- Holds one ball bearing of a caster's swivel inside a square steel tube.
- Datum: the swivel axis at the bearing's outer face; z points out of the tube.
- Bearing 6205-2RS, 52 mm outside and 15 mm wide, put in from the outer face. Its outer ring must be held against a push into the tube.
- Tube: 64 mm square inside, centred on the axis, with 3 mm inner corners and a weld bead.
- Two M6 screws come through the tube's front wall at 24 mm each side of the axis, 13 mm below the datum face.
- A second bearing sits 59 mm away, centre to centre. A spacer of 32 mm diameter turns between them.
- Loads with shock: 3.6 kN radial, 1.6 kN along the axis.
- Wet and dusty. 40 a year.

The tube isn't round or accurate enough to hold a bearing, so the seat has to be machined in a piece that slips inside. I mill it from 6061 aluminium: seat pressure is only 3,600 / (52 × 15) = 4.6 MPa, and it doesn't rust in the wet.

The outline is 62 mm square with 5 mm corners, which clears the tube's corners. It bears on the front wall, where the screws draw it tight, so the tube's weld bead must lie in the back wall, where 2 mm stays free. To keep the bearing on the tube's axis, the bore lies 1 mm off the block's middle, and 4 mm of wall is left at its thinnest.

The seat is 51.98 mm, a light press, and 15 mm deep. Below it a 46 mm bore leaves a shoulder for the axial push, and clears the spacer. The ring's edge is rounded by 1 mm, so it bears from 46 to 50 mm, at 1,600 / 302 = 5.3 MPa, which is still little for 6061. The block is 22 mm thick, so 7 mm stands behind the bearing. The M6 threads enter at the corners, where there is room for 10.5 mm of full thread beside the seat.

The part in FreeCAD (millimetres):

```python
"""Swivel block."""

import math
import FreeCAD as App
import Part
from FreeCAD import Vector


def tan(degrees):
    return math.tan(math.radians(degrees))


X = Vector(1, 0, 0)
Z = Vector(0, 0, 1)
SIDES = (-1, 1)
PITCH = {3: 0.5, 4: 0.7, 5: 0.8, 6: 1, 8: 1.25, 10: 1.5, 12: 1.75, 16: 2, 20: 2.5}  # ISO 261 coarse threads
SEAT_FIT = 0.02  # an N7 seat, under its bearing
STUB = 70
STUB_WALL = 3
SWIVEL_ROW = 24
BLOCK, BLOCK_R, BLOCK_H, BLOCK_OUT = STUB - 2 * STUB_WALL - 2, 5, 22, 37  # clears the tube's corners, and a weld bead in its back wall; BLOCK_OUT: from the middle between the two bearings to a block's outer face
BLOCK_SHIFT = (STUB - BLOCK) / 2 - STUB_WALL  # a block lies against the tube's front wall, which is on the +x side
SWIVEL_BEARING = (25, 52, 15)


def drill(shape, points, way, d, depth):
    """Holes of diameter d that enter at the points and run along way."""
    for p in points:
        shape = shape.cut(Part.makeCylinder(d / 2, depth, p, way))
    return shape


def tap(shape, points, way, d, depth):
    """Blind threads, each with its tap drill's hole and point below it."""
    core, deep = round(d - PITCH[d] + 0.01, 1), depth + 2 * PITCH[d]
    shape = drill(shape, points, way, d, depth)
    shape = drill(shape, points, way, core, deep)
    for p in points:
        shape = shape.cut(Part.makeCone(core / 2, 0, core / 2 / tan(59), p + way * deep, way))
    return shape


BLOCK_BORE, SWIVEL_SEAT = 46, SWIVEL_BEARING[1] - SEAT_FIT  # shoulder and seat of the outer ring


def make_swivel_block():
    """The bearing goes in at z = 0."""
    seat = Part.makeBox(BLOCK, BLOCK, BLOCK_H, Vector(BLOCK_SHIFT - BLOCK / 2, -BLOCK / 2, -BLOCK_H))
    seat = seat.makeFillet(BLOCK_R, [e for e in seat.Edges if e.BoundBox.ZLength > BLOCK_H / 2])
    seat = drill(seat, [Vector(0, 0, 0)], -Z, BLOCK_BORE, BLOCK_H)
    seat = drill(seat, [Vector(0, 0, 0)], -Z, SWIVEL_SEAT, SWIVEL_BEARING[2])
    seat = seat.cut(Part.makeCone(SWIVEL_SEAT / 2, SWIVEL_SEAT / 2 + 0.4, 0.4, Vector(0, 0, -0.4)))
    return tap(seat, [Vector(BLOCK_SHIFT + BLOCK / 2, k * SWIVEL_ROW, SWIVEL_ROW - BLOCK_OUT) for k in SIDES], -X, 6, 10.5)


result = make_swivel_block()
Part.show(result)
```
